A robot's drive wheel throws dust and water at the electrics beside it. Design the shield behind its plastic wheel arch. Datum: the arch's axis and the plane of the body's outer side face, 5 mm behind the arch's front.

- The arch has a round lip to bond to, about 103.5 mm in outer radius, from 1.5 to 9 mm behind the plane. It runs over the top and ends 14 mm below the axis on each side.
- The tyre reaches 46 mm behind the plane. As the suspension moves, it comes out to a radius of 102.4 mm.
- Behind the lip, the chassis leaves an opening of 108 mm radius. At the top, a cable tray leaves room to 50 mm behind the plane.
- Electrics stand ahead of, above and behind the wheel, down to the chassis floor, 52 mm below the axis.
- No load but spray and small stones.
- 3,000 a year.

Only about 4 mm lies between the lip and the chassis, so the shield is a thin band. I cut a strip of 1.5 mm ABS sheet, 46.5 mm wide and about 437 mm long, and roll it hot to the arch's curve. ABS bonds well to the plastic arch, and a strip needs no mould.

Its inner radius is 103.65 mm. It slips over the lip with a thin glue gap and overlaps it by 7.5 mm. Below the lip, the last 40 mm or so at each end hangs free; with only spray and small stones to stop, the curved strip is stiff enough there. The tyre at its highest stays 1.2 mm away. The outer radius of 105.15 clears the chassis opening.

The band ends 48 mm behind the plane: past the tyre's inner edge at 46, and short of the tray at 50. It covers 240 degrees. Each end then lies 30 degrees below the axis, 104 × sin 30° = 52 mm down, level with the chassis floor.

The model, in OpenSCAD:

```openscad
// Mudguard.

$fn = 360;

ARCH_IN = 101;
MUDGUARD_R = ARCH_IN + 2.65;
MUDGUARD_T = 1.5;
MUDGUARD_ANGLE = 240;
MUDGUARD_Z = [-48, -1.5];  // z along the arch's axis

start = 90 - MUDGUARD_ANGLE / 2;

module guard() {
    rotate([0, 0, start])
        rotate_extrude(angle = MUDGUARD_ANGLE)
            translate([MUDGUARD_R, MUDGUARD_Z[0]])
                square([MUDGUARD_T, MUDGUARD_Z[1] - MUDGUARD_Z[0]]);
}

guard();
```
